Twelve pistons in the pipette's head move as one; design the bar that carries them. The datum is the underside of their heads, in the row's plane, at mid-row.

- Pistons: pitch 9 mm, shanks 1.5 mm, heads 3.2 × 1 mm, put in from the front. A spring strip, 102.6 × 4.9 mm, holds them down from a roof 1.8 mm up.
- Pushrod: 2 mm stem, with a 4 mm knob 5.9 to 7.4 mm up and a shoulder at 10.35 mm. A 1.5 mm thick O-ring under the shoulder takes up play.
- Guide bush: 5.6 mm across, knurled, 24 mm long, 7.4 mm behind. It slides on a 4 mm shaft that runs on up past the bar.
- Frame: a channel 105.8 mm long and 7 mm deep, with an opening 8.5 mm wide behind mid-row. Its stops, 16.3 mm below and 10.2 mm above, must act 1 mm beyond a 14 mm stroke.

The seals drag with 4 N in all; on the lower stop the motor presses with 16 N. A millimetre is 1.77 µL; no channel may be 0.4 µL off. 5,000 a year.

The end pistons are 49.5 mm from the pushrod, so bending turns straight into volume error. The bar is 10.5 mm high, which the stops ask for, and cored from behind to a 1.5 mm web and top flange. With 2 N of drag on each 50 mm half and I about 330 mm⁴, the ends move F·L³/8EI = 0.03 mm, or 0.05 µL. Without web and flange the bar would be 4.5 mm high and bend about ten times as far, past the 0.4 µL.

I mould it in PEI, which is stiff and creeps little. At 105.2 × 6.6 mm it clears the frame by 0.3 mm at the ends and 0.2 mm front and back.

The channel for the heads, the twelve 1.6 mm slots and the knob's pocket all open to the front. The pistons and pushrod hook in there, and one core forms the lot. The top lies 1.15 mm under the pushrod's shoulder and squeezes the O-ring by about a quarter.

Behind, a boss takes the bush in a seat 9.5 mm deep, pressed up to a shoulder. The rest of the bush hangs below.

CAD program (build123d, mm):

```python
"""Pushbar. The origin lies on its underside, 1.3 mm below the underside of the piston heads; the front faces -Y."""

from math import radians, tan
from build123d import *

def row(count, pitch):
    return [pitch * (i - (count - 1) / 2) for i in range(count)]


DRAFT = 0.6
CHANNELS, PITCH = 12, 9  # one row of a 96-well plate
CHANNEL_X = row(CHANNELS, PITCH)
PISTON_D = 1.5
RIB = 1.5
BAR_Z, BAR_HALF, BAR_DEEP, BAR_H, BAR_BOSS_H, BAR_FLOOR, BAR_ROOF = 28.5, 52.6, 3.3, 4.5, 10.5, 1.3, 3.1
BUSH_D = 5.6
BUSH_BORE = 4
BUSH_SEAT = 9.5
GUIDE_Y = 7.4
KNOB_Z = 35.7
STEM_D = 2
UP = (Align.CENTER, Align.CENTER, Align.MIN)
CUT, KEEP = Mode.SUBTRACT, Mode.INTERSECT


def turned(*points):
    """An outline of (r, z) points, turned about Z."""
    with BuildPart() as part:
        with BuildSketch(Plane.XZ):
            Polygon(*points, align=None)
        revolve()
    return part.part


def peg(d, start, end, draft=DRAFT):
    """A round boss or hole along Z, d across at start, that narrows toward end."""
    return turned((0, start), (d / 2, start), (d / 2 - abs(end - start) * tan(radians(draft)), end), (0, end))


front, knob = Plane.XZ.offset(BAR_DEEP), KNOB_Z - BAR_Z
with BuildPart() as boss:
    with BuildSketch(front):
        Rectangle(7.9, BAR_BOSS_H, align=(Align.CENTER, Align.MIN))
    extrude(amount=-15, taper=DRAFT)
    with BuildSketch():
        with Locations((0, GUIDE_Y)):
            Circle(3.9)
        Rectangle(10, 2 * GUIDE_Y + 1)
    extrude(amount=BAR_BOSS_H, mode=KEEP)
with BuildPart() as bar:
    with BuildSketch(front):
        Rectangle(2 * BAR_HALF, BAR_BOSS_H, align=(Align.CENTER, Align.MIN))
    extrude(amount=-2 * BAR_DEEP, taper=DRAFT)
    with BuildSketch(front.offset(-2 * BAR_DEEP)):  # cored from behind to a web and a flange, which keep the ends from sagging
        with Locations(*((way * (BAR_HALF + 3) / 2, BAR_H) for way in (1, -1))):
            Rectangle(BAR_HALF - 5.4, BAR_BOSS_H - BAR_H - RIB, align=(Align.CENTER, Align.MIN))
    extrude(amount=2 * BAR_DEEP - RIB, taper=DRAFT, mode=CUT)
    add(boss.part)
    with BuildSketch(front):  # channel of the piston heads, pocket of the pushrod's knob
        with Locations((0, (BAR_FLOOR + BAR_ROOF) / 2)):
            Rectangle(2 * BAR_HALF - 2.4, BAR_ROOF - BAR_FLOOR + 0.08)
        with Locations((0, (BAR_H + knob + 1.54) / 2)):
            Rectangle(4.6, knob + 1.54 - BAR_H)
    extrude(amount=-BAR_DEEP - 2.1, taper=DRAFT, mode=CUT)
    for places, width, low, high in ((CHANNEL_X, PISTON_D + 0.1, -1, BAR_FLOOR + 0.5), ([0], STEM_D + 0.2, knob, BAR_BOSS_H + 1)):
        with BuildSketch(Plane.XY.offset(low)):
            with Locations(*((x, 0) for x in places)):
                Circle(width / 2)
                Polygon((-width / 2, 0), (-width / 2 - 0.1, -4), (width / 2 + 0.1, -4), (width / 2, 0), align=None)
        extrude(amount=high - low, mode=CUT)
    with Locations(Pos(0, -BAR_DEEP, BAR_BOSS_H - 0.5) * Rot(30, 0, 0)):  # lead-in for the joint ring
        Box(5.4, 4, 2, align=UP, mode=CUT)
    with Locations((0, GUIDE_Y)):  # the bush is pressed up to a shoulder
        add([peg(BUSH_D - 0.05, -1, BUSH_SEAT, 0), peg(BUSH_BORE + 0.5, 0, BAR_BOSS_H + 1, 0)], mode=CUT)

result = bar.part
```
